A quadcopter's tilting camera sits in a two-part bracket, which hangs on soft balls. Yours is the left half. Datum: tilt axis at mid-plane; x left, y back, z up, mm.

- Right half: meets at x 0, 1.4 screws at (y 10.6, z −1.6) and (28.1, 5).
- Head: 24 wide, trunnion 3 across, ending at x 16.6; it turns 90° and reaches 6.9 back and up from the axis.
- Servo: axis y 18.2, z 0. Its ears, 6.2 high, fill x 3 to 4, y 12.6 to 31.1. Its horn reaches x 12 and swings up to 5.3 above its axis. It pulls the head with up to 5 N through a 1 mm wire at x 14, which moves between z 2.5 and 4.7.
- Balls: 3.4 necks for 1.2 plates, at (9.5, 4.7), plate top z 9.1, and on the joint at (0, 22.7), top z 6.9.
- Room: hull floor z −5.7 from y 6 back; deck z 8.3, but 13.5 in a hood over the front balls, x ±13.7, y 0.7 to 10.4, its corners cut from (11.6, 0.7) to (13.7, 3.2) and from (13.7, 8.7) to (12.4, 10.4). Leave 1.3 to sway.

60,000 a year.

This half is a thin ABS shell, open at the mid-plane, so it closes over servo, link and head from the side. Walls are 1.2 mm, since every gram here loads the soft balls.

A round housing beside the head carries the trunnion in a 3.15 mm bearing. It starts at x 12.2, 0.2 mm from the head's flank. The link runs inside the same wall, in a chamber that ends at x 14.8, and passes a slot that spans z 2.15 to 5.05 at the wire, which clears its whole travel. Behind the link's end the box steps in from 16 to 9.7 mm.

Two ribs end at x 4.1 and hold the servo by its ears. The underside lies at z −4.4, which leaves the 1.3 mm of sway.

The front ball needs a seat higher than the box, so the front wall rises to a small 1.2 mm shelf. The top of this wall sways in the deck's hood, so above the box it is 1.2 mm thick and ends at x 11.8, 0.5 mm short of the shelf's edge. That leaves 1.3 mm both behind it and at its outer rear corner. A wall of 1.35 mm that ran on to the shelf's edge at x 12.3 would have only 1.15 and 0.86 mm there. The rear ball sits in a half hole on the joint and is trapped as the halves meet.

CAD program (CadQuery, mm):

```python
"""Camera bracket left. The axes point as in the brief, but the origin is the aircraft's: the brief's datum lies at y -77.7, z 35.3."""

import math
import cadquery as cq

WALL, THIN = 1.2, 1.0
DRAFT = 0.6
PLAY = 0.1
CORNER = WALL / 2
ROOT = WALL / 4
PILOT_DEEP = 5
SMALL_BOSS, SMALL_PILOT = 3.2, 1.1  # for 1.4 mm thread-forming screws
TILT_Y = -77.7
TILT_Z = 35.3
TRUNNION_D, TRUNNION_BORE, TRUNNION_END = 3, 3.15, 16.6
RING_R, RING_IN, RING_OUT, CAP_STEPS = 6.6, 12.2, 16, [(5.8, 17.2), (5, 18.3)]
RING_WELL, RING_WELL_D = (14.2, 4.6), 2  # in the front of each side housing: x, and height over the axis
BOX_FRONT, BOX_STEP, BOX_REAR, BOX_BOTTOM, BOX_TOP, BOX_HALF = -69.8, -53.4, -45.2, 30.9, 42.2, 9.7
BOX_SCREWS = [(-67.1, 33.7), (-49.6, 40.3)]
SERVO_Y = -59.5
FRONT_DAMPER, REAR_DAMPER, SHELF_TOP, SHELF_IN = (9.5, -73), (0, -55), 44.4, 6.3
DAMPER_NECK = 1.7
SHELF = [(SHELF_IN, -75.7), (10.9, -75.7), (12.3, -74), (12.3, BOX_FRONT + 0.5), (SHELF_IN, BOX_FRONT + 0.5)]


def lean(height):
    return abs(height) * math.tan(math.radians(DRAFT))


def oblong(x0, x1, y0, y1):
    return [(x0, y0), (x1, y0), (x1, y1), (x0, y1)]


def inset(points, by):
    """An anticlockwise outline with its edges moved inward."""
    lines = []
    for a, b in zip(points, points[1:] + points[:1]):
        nx, ny = (a[1] - b[1]) / math.dist(a, b), (b[0] - a[0]) / math.dist(a, b)
        lines.append((nx, ny, nx * a[0] + ny * a[1] + by))
    return [((c * e - f * b) / (a * e - b * d), (a * f - c * d) / (a * e - b * d)) for (a, b, c), (d, e, f) in zip(lines[-1:] + lines, lines)]


def rib(points, root, tip, on="YZ"):
    """A rib or pocket with that outline at its root, drafted toward its tip."""
    plane = cq.Plane.named(on)
    a = [plane.toWorldCoords((*p, root)) for p in points]
    b = [plane.toWorldCoords((*p, tip)) for p in inset(points, lean(tip - root))]
    flanks = [[a[k - 1], a[k], b[k], b[k - 1]] for k in range(len(a))]
    faces = [cq.Face.makeFromWires(cq.Wire.makePolygon(ring, close=True)) for ring in (a, *flanks, b)]
    return cq.Workplane(obj=cq.Solid.makeSolid(cq.Shell.makeShell(faces)))


def post(place, d, root, tip, on="YZ"):
    """A round boss or well, d across at the tip and wider at the root."""
    plane = cq.Plane.named(on)
    foot = cq.Plane(plane.toWorldCoords((*place, root)), plane.xDir, plane.zDir * (tip - root))
    cone = cq.Solid.makeCone(d / 2 + lean(tip - root), d / 2, abs(tip - root))
    return cq.Workplane(obj=cone.moved(foot.location))


def bores(places, d, z0, z1, on="YZ"):
    return cq.Workplane(on).workplane(offset=z0).pushPoints(places).circle(d / 2).extrude(z1 - z0)


def corners(body, inside=True):
    """A solid's sharp inside edges, or its sharp outside ones."""
    solid, found = body.solids().val(), []
    for edge in solid.Edges():
        faces = edge.ancestors(solid, "Face").Faces()
        if len(faces) == 2:
            middle = edge.positionAt(0.5)
            a, b = [face.normalAt(middle) for face in faces]
            if a.cross(b).Length > 0.1 and solid.isInside(middle + (a - b) * 0.001) == inside:
                found.append(edge)
    return found


def eased(body, radius, mouth):
    """A room with its outside edges rounded, but for those round its mouth, which lies at that x."""
    edges = [e for e in corners(body, inside=False) if abs(e.positionAt(0.5).x - mouth) > 0.01]
    return body.newObject(edges).fillet(radius)


def bracket_body(wall):
    """The left half of the bracket: servo box, link housing and round side housing. With wall, the room inside."""
    def part(y0, y1, x0, x1):
        return rib(inset(oblong(y0, y1, BOX_BOTTOM, BOX_TOP), wall + lean(x0)), x0, x1 - wall)
    return (
        part(BOX_FRONT, BOX_REAR, 0, BOX_HALF)
        .union(part(BOX_FRONT, BOX_STEP, 0, RING_OUT))
        .union(part(TILT_Y, BOX_FRONT + WALL, RING_IN, RING_OUT))
        .union(post((TILT_Y, TILT_Z), 2 * (RING_R - wall), RING_IN, RING_OUT - wall))
    )


def bracket_rooms():
    """The servo's room and the link's, with rounded corners."""
    def outline(x):
        by = lean(x - RING_IN)
        radius = RING_R - WALL - by
        front, bottom = BOX_FRONT - PLAY - by, BOX_BOTTOM + WALL + PLAY + by
        return (
            cq.Workplane("YZ", origin=(x, 0, 0))
            .moveTo(TILT_Y, TILT_Z + radius)
            .threePointArc((TILT_Y - radius, TILT_Z), (TILT_Y + math.sqrt(radius**2 - (TILT_Z - bottom) ** 2), bottom))
            .lineTo(front, bottom)
            .lineTo(front, TILT_Z + radius)
            .close()
            .val()
        )
    servo = cq.Workplane(obj=bracket_body(WALL).solids(">Y").val())
    housing = cq.Workplane(obj=cq.Solid.makeLoft([outline(RING_IN), outline(RING_OUT - WALL)]))
    return [eased(servo, CORNER, 0), eased(housing, CORNER, RING_IN)]


def ring_well(reach):
    """The oval dimple in the front of the left side housing, drawn out straight ahead."""
    x, z = RING_WELL
    pin = post((x, TILT_Z + z), RING_WELL_D, -TILT_Y + reach, -TILT_Y, on="XZ")
    return pin.cut(bores([(TILT_Y, TILT_Z)], 2 * RING_R - 0.7, RING_IN - 1, RING_OUT + 1))


def make_camera_bracket():
    axis, shelf_bottom = (TILT_Y, TILT_Z), SHELF_TOP - WALL
    half = bracket_body(0)
    for radius, x in CAP_STEPS:
        half = half.union(post(axis, 2 * radius, RING_OUT, x).faces(">X").edges().fillet(0.5))
    # the front wall rises to the damper's shelf, and ends short of its edge to sway clear of the hood's cut corner
    half = half.union(rib(oblong(BOX_FRONT, BOX_FRONT + WALL, BOX_TOP - 0.6, SHELF_TOP + 0.15), 0, SHELF[2][0] - 0.5))
    half = half.union(rib(SHELF, shelf_bottom, SHELF_TOP, on="XY"))
    half = half.cut(bores([FRONT_DAMPER], 2 * DAMPER_NECK, shelf_bottom, SHELF_TOP, on="XY"))
    half = half.cut(bores([REAR_DAMPER], 2 * DAMPER_NECK, BOX_TOP - 2, BOX_TOP, on="XY"))
    for room in [*bracket_rooms(), ring_well(RING_R)]:
        half = half.cut(room)

    cap_floor = CAP_STEPS[1][1] - WALL
    half = half.cut(post(axis, 8.2, RING_IN, cap_floor))
    half = half.union(post(axis, TRUNNION_D + 2.2, CAP_STEPS[1][1] - 0.5, 14.8))  # trunnion bearing
    half = half.edges().filter(lambda e: abs(e.Center().x - cap_floor) < 0.01).fillet(ROOT)
    half = half.cut(bores([axis], TRUNNION_BORE, RING_IN, TRUNNION_END + 2 * PLAY))

    # ribs that hold the servo by its ears, and the screw bosses
    ears = 4.1
    standing = [rib(oblong(y - 0.7, y + 0.7, BOX_BOTTOM, TILT_Z), RING_OUT, ears) for y in (SERVO_Y - 3.8, SERVO_Y + 11.1)]
    standing += [post(BOX_SCREWS[0], SMALL_BOSS + 0.6, RING_OUT, 0), post(BOX_SCREWS[1], 3.6, BOX_HALF, 0)]
    standing += [rib(oblong(BOX_FRONT, BOX_SCREWS[0][0], BOX_BOTTOM, BOX_SCREWS[0][1]), RING_OUT, 0)]
    core = bracket_body(THIN / 2)
    for s in standing:
        half = half.union(s.intersect(core))
    roots = [e for e in corners(half) if SERVO_Y - 4.6 <= e.positionAt(0.5).y <= BOX_REAR]
    half = half.newObject(roots).fillet(ROOT)

    # open to the joint between the halves: the link passes here
    half = half.cut(rib(oblong(BOX_FRONT - 0.8, BOX_FRONT + 1.8, 37.3, 40.5), 0, RING_OUT - WALL))
    return half.cut(bores(BOX_SCREWS, SMALL_PILOT, 0, PILOT_DEEP))


result = make_camera_bracket()
```
